- Four of these hold the lid on a clear powder hopper and set how far its gaskets are squeezed.
- Datum: top face of the lower flange. The lid's underside must lie 171 mm above it.
- Each rod stands on a 112 mm circle, between 5.5 mm holes in flange and lid. M5 screws come from both ends and reach 12 mm and 12.5 mm past these faces.
- The hopper tube between them is 100 mm in outside diameter.
- Argon at 4 bar lifts the lid: 0.4 MPa on Ø100 mm is 3.1 kN, or 785 N a rod.
- Metal powder, frequent wiping, no paint that could flake into the powder.
- 160 a year.

The rod is a spacer as much as a tie. Lid and flange both seat on its ends, so its 171 mm length sets the gaskets' squeeze, however hard the screws are pulled.

Bright Ø10 mm bar of 303 stainless is sawn a little long, faced square in the lathe to 171 ±0.05 mm, then drilled and tapped M5 at both ends. Sawn ends would not do: each gasket is squeezed by only 0.4 mm, and a saw can miss by half of that. It needs no coating, and this grade cuts freely. On the 112 mm circle a 10 mm rod clears the hopper tube by 1 mm, so a thicker one would soon touch it.

The threads are 14 mm deep, which takes the longer screw's 12.5 mm with some to spare; the tapping drill runs 2.4 mm deeper. Round the thread 59 mm² of steel remain, and 785 N loads them with 13 MPa. The M5 screw is the weaker link, at about 55 MPa before its preload.

The part in build123d (millimetres):

```python
"""Tie rod."""

import math
from functools import cache, wraps
from build123d import *

STAINLESS = "stainless steel 303"
PITCH = {3: 0.5, 4: 0.7, 5: 0.8, 6: 1, 8: 1.25, 10: 1.5, 12: 1.75, 16: 2}
HOPPER_TOP = 181
FUNNEL_FLANGE = 10
WAY = {"+X": Vector(1, 0, 0), "-X": Vector(-1, 0, 0), "+Y": Vector(0, 1, 0), "-Y": Vector(0, -1, 0), "+Z": Vector(0, 0, 1), "-Z": Vector(0, 0, -1)}
CENTRE = [(0, 0)]


def across(axis, at):
    return {"X": Plane.YZ.offset(at), "Y": Plane.XZ.offset(-at), "Z": Plane.XY.offset(at)}[axis]


def discs(d, at=CENTRE):
    with BuildSketch() as s:
        with Locations(*at):
            Circle(d / 2)
    return s.sketch


def pad(axis, a, b, sketch, mode=Mode.ADD):
    extrude(across(axis, min(a, b)) * sketch, amount=abs(b - a), dir=WAY["+" + axis], mode=mode)


def pocket(axis, a, b, sketch):
    pad(axis, a, b, sketch, Mode.SUBTRACT)


def drill(axis, a, b, d, at=CENTRE):
    pocket(axis, a, b, discs(d, at))


def tap(axis, face, depth, m, at):
    """Blind threads, drilled three pitches deeper; depth has the sign of its way along the axis."""
    drill(axis, face, face + depth, m, at)
    drill(axis, face, face + depth + math.copysign(3 * PITCH[m], depth), round(m - PITCH[m] + 0.001, 1), at)


PIECES = {}


def listed(name, part, **facts):
    PIECES[name], part.label = facts, name
    return part


def piece(**facts):
    """Enters what a make_ function builds in the list of pieces, under the function's name."""
    def enter(make):
        folder = make.__name__[5:]
        own = facts if "bought" in facts else {"folder": folder, **facts}
        return cache(wraps(make)(lambda: listed(folder.replace("_", " ").capitalize(), make(), **own)))
    return enter


@piece(material=STAINLESS, finish="stainless steel")
def make_tie_rod():
    length = HOPPER_TOP - FUNNEL_FLANGE
    with BuildPart() as p:
        pad("Z", 0, length, discs(10))
        tap("Z", 0, 14, 5, CENTRE)
        tap("Z", length, -14, 5, CENTRE)
    return p.part


result = make_tie_rod()
```
